This is the end cover of a water tank's casing, on the side where the pump and drain valves sit. A service door hangs in it.

Measure y from the tank's centreline, positive to the back, and heights from the floor.
- The neighbouring covers' edges are at y = ±590. The cover reaches from 40 to 798 high.
- M5 threads in the frame: y = -565, 0 and 565, at heights 65 and 773.
- The door is 498 x 620 mm and 15 deep, flush outside, from y = -540 to -42 and from 95 to 715 high. It swings about a pin at y = -40, 8 mm outside the cover.
- Hinge screws, M5: y = -23, heights 178, 202, 553 and 577.
- Catch screws, M5: y = -567, heights 377 and 407.

Stiffeners behind both upright edges of the opening take the door's weight. They are welded to the cover, and so is an M6 earth stud on its inside, at y = 90 and 220 high. Expect splashes. Yearly number: 20.

With stiffeners behind the door's edges, the cover itself can stay a flat sheet. I cut it from 1.2 mm DC01 by laser, with no folds. The stiffeners and the earth stud are welded on next, and only then is it powder-coated, with the stud masked so that the earth lead meets bare metal. It measures 1,177 x 758 mm, which leaves 1.5 mm to each neighbour.

The opening is 508 x 624 mm. That gives the door 2 mm at the hinge side, top and bottom, and 8 mm at the free edge. The door's inner corner swings out by only about half a millimetre, so it passes easily.

Beside the catch a strip 40.5 mm wide remains, and this is the weakest part of the sheet until its stiffener is welded on. From then until the cover is screwed on, the weakest part is the 53 mm strip under the opening. The six frame holes are 6.5 mm, to take up scatter in a welded frame. The hinge and catch holes are 5.5 mm, because they set the door's position.

The part in CadQuery (millimetres):

```python
"""Right panel.

The origin is the middle of the outer face, 419 above the floor: x is the brief's y, y points up and z points out of the casing.
"""

import cadquery as cq

SIDES = (-1, 1)
CLEAR = {3: 3.4, 4: 4.5, 5: 5.5, 6: 6.6, 8: 9, 10: 11}
WIDTH = 1400
RIM = 800
SKIRT = 40
PANEL_T, PANEL_RETURN, SEAM, PANEL_HOLE = 1.2, 110, 1.5, 6.5
LINER_T = 2
FRAME_TOP = RIM - LINER_T
PANEL_H, PANEL_Z = FRAME_TOP - SKIRT, (FRAME_TOP + SKIRT) / 2
HINGE_Y = -40
HINGE_Z = (190, 565)
HINGE_HOLE_Y, HINGE_HOLE_Z = 17, 12
DOOR_W = 498
DOOR_H = 620
DOOR_Z = 405
DOOR_Y = HINGE_Y - 2 - DOOR_W / 2
HANDLE_Z = 392
CATCH_Y = -567
CATCH_PITCH = 30
SILL_Z, TOP_Z = SKIRT + 25, FRAME_TOP - 25
END_SCREW_Y = (-565, 0, 565)


def window(w, h, radius, points):
    """Openings with round corners."""
    return cq.Sketch().push(points).rect(w, h).reset().vertices().fillet(radius).reset()


result = (
    cq.Workplane("XY")
    .rect(WIDTH - 2 * (PANEL_RETURN + SEAM), PANEL_H)
    .extrude(-PANEL_T)
    .pushPoints([(y, z - PANEL_Z) for y in END_SCREW_Y for z in (SILL_Z, TOP_Z)])
    .hole(PANEL_HOLE)
    .placeSketch(window(DOOR_W + 10, DOOR_H + 4, 1, [(DOOR_Y - 3, DOOR_Z - PANEL_Z)]))
    .cutThruAll()
    .pushPoints([(HINGE_Y + HINGE_HOLE_Y, z + b * HINGE_HOLE_Z - PANEL_Z) for z in HINGE_Z for b in SIDES])
    .hole(CLEAR[5])
    .pushPoints([(CATCH_Y, HANDLE_Z + b * CATCH_PITCH / 2 - PANEL_Z) for b in SIDES])
    .hole(CLEAR[5])
)
```
